The collar joins a filter funnel to its bottle. Datum: the bottle's axis, 20 mm below its rim; y points back.

Below is a GL45 neck (45 × 4, right hand), thread at heights 2.2 to 10.2, with a sealing lip at radius 20.2 and a 43 × 37 × 2 silicone gasket. Above lie a 90 × 0.13 membrane at 31.7 and the polystyrene cup, whose spigot narrows from radius 46.4 to 45 at the membrane and whose shoulder lands at 36, radius 46.6 to 48.2. A hose adapter (bore 9.74, 6% taper, 12 deep) starts at y 52, height 25.5; a 7 × 10 fibre plug goes inside. A dock arm, 70 wide, reaches y 27 and height 11; its 3.4 bore sleeves, at x ±12.5, y 32, end at 18.

Vacuum 93 kPa; hand torque 2 N·m. Clear, gamma-proof, no glue; no filtrate in the air line. 250,000 a year.

So many faces in one piece call for injection moulding, in clear polystyrene that welds to the cup. The upper mould half forms the membrane's seat and ribs, a slide forms the vacuum tube, and an unscrewing core forms the thread.

The core sets the socket's shape. The gasket's recess is 42.3 mm, no wider than the thread's crests, and apart from the thread everything the core touches is plain and round. The ring behind the shoulder is therefore nearly 6 mm thick and cools slowly.

The membrane seals to a 2 mm land and rests on ring ribs 1.4 mm apart. Eight channels drain it to a spout that ends 12.8 mm below the air hole's lower edge, to keep drops out. The tube tapers 6% for the adapter, and a step inside stops the plug.

A skirt 84 mm across gives the hand leverage. An arch 12 mm high lets the dock arm in, and two 3 mm pins enter its sleeves by 5 mm.

The part in build123d (millimetres):

```python
"""Collar."""

from math import hypot, radians, tan
from build123d import *

DRAFT, ROOT_BLEND = tan(radians(0.7)), 0.4
THREAD_R = 22.5
PITCH = 4
CREST_R = THREAD_R - 0.34 * PITCH  # the crests of a female GL45 thread
ON_BASE = Align.CENTER, Align.CENTER, Align.MIN
BOTTLE_H = 132.3  # GL45 neck: 24 from shoulder to rim
THREAD_FOOT = 114.5
SKIRT_Z, WALL = 112.3, 1.6
SKIRT_R, SKIRT_H, SKIRT_BLEND = 41.6, 29.5, 2.5
ARCH_W, ARCH_H, ARCH_LEAN, ARCH_R = 79, 12, 2, 3
FLOOR_R, SEAM_R, SEAM_Z = 47.3, 48.2, 36
RIM_BAND = 2.2  # the top of the rim's side is upright, to take parting and gate below the weld face
MEMBRANE_D = 90
MEMBRANE_Z = 31.7
OPEN_R = 43
POCKET_R = (MEMBRANE_D + 0.4) / 2  # filter seat, 0.4 over the disc
GROOVE_DEEP, FALL, RIB_W, RIB_PITCH, RIBS, RIB_DRAFT = 0.5, 0.7, 1, 2.4, 16, 3
CHANNELS, CHANNEL_W, SLOT_R, SLOT_LONG = 8, 1.6, 5.1, 3.4
SOCKET_R = 25
SPOUT_R, SPOUT_WALL, SPOUT_Z = 8.5, 1.1, 10.5
GASKET_T = 2
SQUEEZE = 0.32
LIP_Z, LEAD_IN = BOTTLE_H - SKIRT_Z, THREAD_FOOT - SKIRT_Z
SEAT_Z, SEAT_R = LIP_Z + GASKET_T - SQUEEZE, 19.5  # the flat shoulder behind the gasket
GASKET_Z = SEAT_Z - GASKET_T
GUSSET_ANGLES, GUSSET_T, GUSSET_FOOT, GUSSET_TOP_R = (0, 28, 152, 180), 1.3, (26.5, 12.5), 35
PIN_R, PIN_PITCH, PIN_Y, PIN_Z = 1.5, 25, 32, 13
TIE_T, TIE_LONG, PIN_FREE = 1.4, 7, 6  # a rib from each pin to the skirt, which leaves the pin's end free
PORT_Z, PORT_D, BOSS_START, BOSS_END, PORT_END = 25.5, 10, 23, 48, 60
PORT_THROAT, PORT_BORE, PLUG_SEAT, PORT_LEAD_IN, TAPER = 4.4, 5.1, 6.1, 0.5, 0.06
PLUG_LONG = 10
PLUG_Y = 49.5
IN_FLOOR = SKIRT_H + 0.3  # where walls and ribs end, inside the floor


def section(*corners):
    """A face in the XZ plane through corners (r, z) or (r, z, radius)."""
    with BuildSketch(Plane.XZ) as face:
        Polygon(*[c[:2] for c in corners], align=None)
        for r, z, radius in [c for c in corners if len(c) == 3]:
            fillet(face.vertices().sort_by_distance((r, z, 0))[0], radius)
    return face.sketch


def gl45_bore():
    """Corners of the socket's bore, from the gasket's shoulder to the mouth. The gasket's recess is no wider than the thread's
    crests, so that the core can turn out through them; the thread runs out in the cone that leads the gasket in"""
    return (CREST_R, SEAT_Z, ROOT_BLEND), (CREST_R, GASKET_Z), (THREAD_R, LIP_Z - 1.5), (THREAD_R, LEAD_IN), (THREAD_R + 0.5, 0)


def support_grid():
    """Ring ribs round a hub carry the membrane; radial channels break them"""
    high = MEMBRANE_Z - SKIRT_H
    flare, hub = high * tan(radians(RIB_DRAFT)), OPEN_R - (RIBS + 1) * RIB_PITCH + RIB_W
    with BuildPart() as grid:
        with BuildSketch(Plane.XZ), Locations(*[(OPEN_R - n * RIB_PITCH + RIB_W / 2, SKIRT_H + high / 2) for n in range(1, RIBS + 1)]):
            Trapezoid(RIB_W + 2 * flare, high, 90 - RIB_DRAFT)
        revolve(axis=Axis.Z)
        with BuildSketch(Plane.XY.offset(MEMBRANE_Z)), PolarLocations(hub + OPEN_R / 2, CHANNELS):
            Rectangle(OPEN_R, CHANNEL_W)
        extrude(amount=-high, taper=RIB_DRAFT, mode=Mode.SUBTRACT)
        with Locations((0, 0, SKIRT_H)):
            Cone(hub + flare, hub, high, align=ON_BASE)
    return grid.part


def gusset():
    foot_z, inner = GUSSET_FOOT[1], SOCKET_R - 1
    with BuildPart() as rib:
        with BuildSketch(Plane.XY.offset(IN_FLOOR)):
            Rectangle(2 * FLOOR_R, GUSSET_T)
        extrude(amount=foot_z - IN_FLOOR, taper=0.6)
        extrude(section((inner, foot_z), GUSSET_FOOT, (GUSSET_TOP_R, IN_FLOOR), (inner, IN_FLOOR)), WALL, both=True, mode=Mode.INTERSECT)
    return rib.part


def port_core():
    """The tapered bore of the vacuum tube, with the plug's seat and a lead-in at its mouth; a step keeps the plug out of the bottle."""
    start, mouth = SEAT_R - 2, PLUG_SEAT / 2 + PLUG_LONG * DRAFT
    with BuildPart() as core:
        bore = section((0, start), (PORT_THROAT / 2, start), (PORT_BORE / 2, PLUG_Y), (PLUG_SEAT / 2, PLUG_Y),
                       (mouth, PORT_END - PORT_LEAD_IN), (mouth + PORT_LEAD_IN, PORT_END), (0, PORT_END))
        with Locations(Location((0, 0, PORT_Z), (-90, 0, 0))):
            add(revolve(bore, Axis.Z, mode=Mode.PRIVATE))
    return core.part


tube_d = PORT_D

lean, groove_z, boss = SKIRT_H * DRAFT, MEMBRANE_Z - GROOVE_DEEP, PORT_D / 2 + 0.1
skirt_in, spout_in, spout_lean = SKIRT_R - WALL, SPOUT_R - SPOUT_WALL, (IN_FLOOR - SPOUT_Z) * DRAFT
with BuildPart() as collar:
    # Floor, falling to the middle, with the weld rim above it and the skirt below
    revolve(section((0, SKIRT_H - FALL), (skirt_in, SKIRT_H, 2 * ROOT_BLEND), (skirt_in + lean, 0), (SKIRT_R, 0),
                    (SKIRT_R + lean, SKIRT_H, SKIRT_BLEND), (FLOOR_R, SKIRT_H, 0.8), (SEAM_R, SEAM_Z - RIM_BAND), (SEAM_R, SEAM_Z),
                    (SEAM_R - WALL, SEAM_Z), (POCKET_R, MEMBRANE_Z), (OPEN_R, MEMBRANE_Z, 0.2), (OPEN_R - 0.1, groove_z),
                    (0, groove_z - FALL)), Axis.Z)
    # Arch for the dock's arm, its outer edge rounded for the gloved hand that turns the skirt
    with BuildSketch(Plane.XZ) as arch:
        Polygon((-ARCH_W / 2, 0), (ARCH_W / 2, 0), (ARCH_W / 2 - ARCH_LEAN, ARCH_H), (ARCH_LEAN - ARCH_W / 2, ARCH_H), align=None)
        fillet(arch.vertices().group_by(Axis.Y)[-1], ARCH_R)
    extrude(amount=-FLOOR_R, mode=Mode.SUBTRACT)
    fillet([e for e in collar.edges(Select.NEW) if e.center().Z > 1 and hypot(e.center().X, e.center().Y) > SKIRT_R], ROOT_BLEND)
    # GL45 socket with the gasket's shoulder, and the spout: plain round faces, so that the thread's core can turn out
    socket = section((SOCKET_R, 0), (SOCKET_R + lean, IN_FLOOR), (SEAT_R - (IN_FLOOR - SEAT_Z) * DRAFT, IN_FLOOR),
                     (SEAT_R, SEAT_Z), *gl45_bore())
    spout = section((spout_in, SPOUT_Z), (SPOUT_R, SPOUT_Z), (SPOUT_R + spout_lean, IN_FLOOR), (spout_in - spout_lean, IN_FLOOR))
    for wall in (socket, spout):
        revolve(wall, Axis.Z)
        fillet(collar.edges(Select.NEW).filter_by(GeomType.CIRCLE).filter_by_position(Axis.Z, PORT_Z, SKIRT_H), ROOT_BLEND)
    rib = gusset()
    for angle in GUSSET_ANGLES:
        add(rib, rotation=(0, 0, angle))
    # Dock pins, tied to the skirt
    pin = section((0, PIN_Z), (PIN_R, PIN_Z, PIN_R - 0.2), (PIN_R + (IN_FLOOR - PIN_Z) * DRAFT, IN_FLOOR), (0, IN_FLOOR))
    with Locations((-PIN_PITCH / 2, PIN_Y), (PIN_PITCH / 2, PIN_Y)):
        add(revolve(pin, Axis.Z, mode=Mode.PRIVATE))
    with BuildSketch(Plane.XY.offset(IN_FLOOR)), Locations((0, PIN_Y + TIE_LONG / 2)), GridLocations(PIN_PITCH, 0, 2, 1):
        Rectangle(TIE_T, TIE_LONG)
    extrude(amount=PIN_Z + PIN_FREE - IN_FLOOR, taper=0.6)
    # Vacuum tube from within the socket's wall, webbed up to the floor, with a 6% taper for the adapter
    with BuildSketch(Plane.XZ.offset(-BOSS_START)):
        with Locations((0, PORT_Z)):
            Circle(boss)
        Polygon((-boss, PORT_Z), (boss, PORT_Z), (boss + 0.1, IN_FLOOR + 0.5), (-boss - 0.1, IN_FLOOR + 0.5), align=None)
    extrude(amount=BOSS_START - BOSS_END)
    with Locations(Location((0, BOSS_END, PORT_Z), (-90, 0, 0))):
        Cone(tube_d / 2, (tube_d - TAPER * (PORT_END - BOSS_END)) / 2, PORT_END - BOSS_END, align=ON_BASE)
    add(port_core(), mode=Mode.SUBTRACT)
    # Each channel of the grid ends in a slot over the spout
    add(support_grid())
    with BuildSketch(Plane.XY.offset(MEMBRANE_Z)), PolarLocations(SLOT_R, CHANNELS):
        SlotOverall(SLOT_LONG, CHANNEL_W - 0.2)
    extrude(amount=-2 * WALL, taper=RIB_DRAFT, mode=Mode.SUBTRACT)

result = collar.part
```
